- A fixed axle on which the idler roller of a miniature conveyor turns.
- Positions are measured either way from the middle of the roller.
- Two ball bearings, 5 x 13 x 4, sit in the roller from 10.7 to 14.7 mm. They slide on by hand, and their inner rings need a stop on the inside.
- Loose spacer rings, 1.2 mm long with a 5.1 mm bore, follow outside them.
- Side plates stand from 16 to 18 mm, with holes 4.48 mm long and 3.08 mm high. The axle must not turn in them or pass through them.
- The roller's bore between the bearings is 11.5 mm.
- Belt load is 40 N along the conveyor, and up to 280 N if the return run jams; a hand may add 100 N downward, all near one end.
- Dry surroundings; 200 a year.

Everything slides on from both ends, so the axle is thickest in the middle and steps down outward. It is turned from 303 stainless, and the flats are milled afterwards.

The middle is 7 mm across and 21.3 mm long. It stops both inner rings, clears the roller's 11.5 mm bore, and leaves 0.1 mm of play in the stack so that the bearings aren't squeezed. The journals are 4.99 mm, for a sliding fit, and run out to 15.9 mm. There a shoulder faces each side plate with 0.1 mm to spare.

The ends are 4.4 mm across with flats 3 mm apart, which fit the plates' holes and keep the axle still. They finish flush with the plates.

In a jam each bearing takes 140 N, 4.3 mm from the plate's middle, and the journal sees 602 / 12.2 = 49 MPa. A hand on one end gives less. Stiffness and strength are ample.

The part in build123d (millimetres):

```python
"""Idler axle."""

from build123d import *

EDGE = 0.3  # broken edges and lead-ins
IDLER_BEARING = (5, 13, 4)  # 695
PUSH_FIT = 0.01  # rings that slide on by hand: H7 bores and g6 journals
END_PLAY = 0.1  # left in each stack of rings and shoulders
BED_W = 36
CHEEK_T = 2
ROLLER_L = 31.4
ROLLER_SEAT = 5
AXLE_END_D = 4.4
AXLE_FLATS = 3
COLLAR_D = 7  # axle's middle and spacers
AXLE_SPAN = BED_W - 2 * (CHEEK_T + END_PLAY)
SEAT_SPAN = ROLLER_L - 2 * ROLLER_SEAT  # between the roller's two shoulders
COLLAR_L = SEAT_SPAN - END_PLAY


def turned(outside, inside=None):
    """A round piece about Z from its (diameter, z) outlines, both listed in the same direction."""
    inside = inside or [(0, outside[0][1]), (0, outside[-1][1])]
    with BuildPart() as piece:
        with BuildSketch(Plane.XZ):
            with BuildLine():
                Polyline([(d / 2, z) for d, z in [*outside, *reversed(inside)]], close=True)
            make_face()
        revolve(axis=Axis.Z)
    return piece.part


def plain(d, z0, z1):
    return [(d, z0), (d, z1)]


AXLE_HALF = [
    (COLLAR_D, COLLAR_L / 2), *plain(IDLER_BEARING[0] - PUSH_FIT, COLLAR_L / 2, AXLE_SPAN / 2 - EDGE),
    *plain(AXLE_END_D, AXLE_SPAN / 2, BED_W / 2 - 0.2), (AXLE_END_D - 0.4, BED_W / 2)]


def both_ends(half):
    return [*((d, -z) for d, z in reversed(half)), *half]


with BuildPart() as axle:
    add(turned(both_ends(AXLE_HALF)))
    with BuildSketch(Plane.YZ):
        with GridLocations(AXLE_FLATS + AXLE_END_D, AXLE_SPAN + AXLE_END_D, 2, 2):
            Rectangle(AXLE_END_D, AXLE_END_D)
    extrude(amount=AXLE_END_D, both=True, mode=Mode.SUBTRACT)

result = axle.part
```
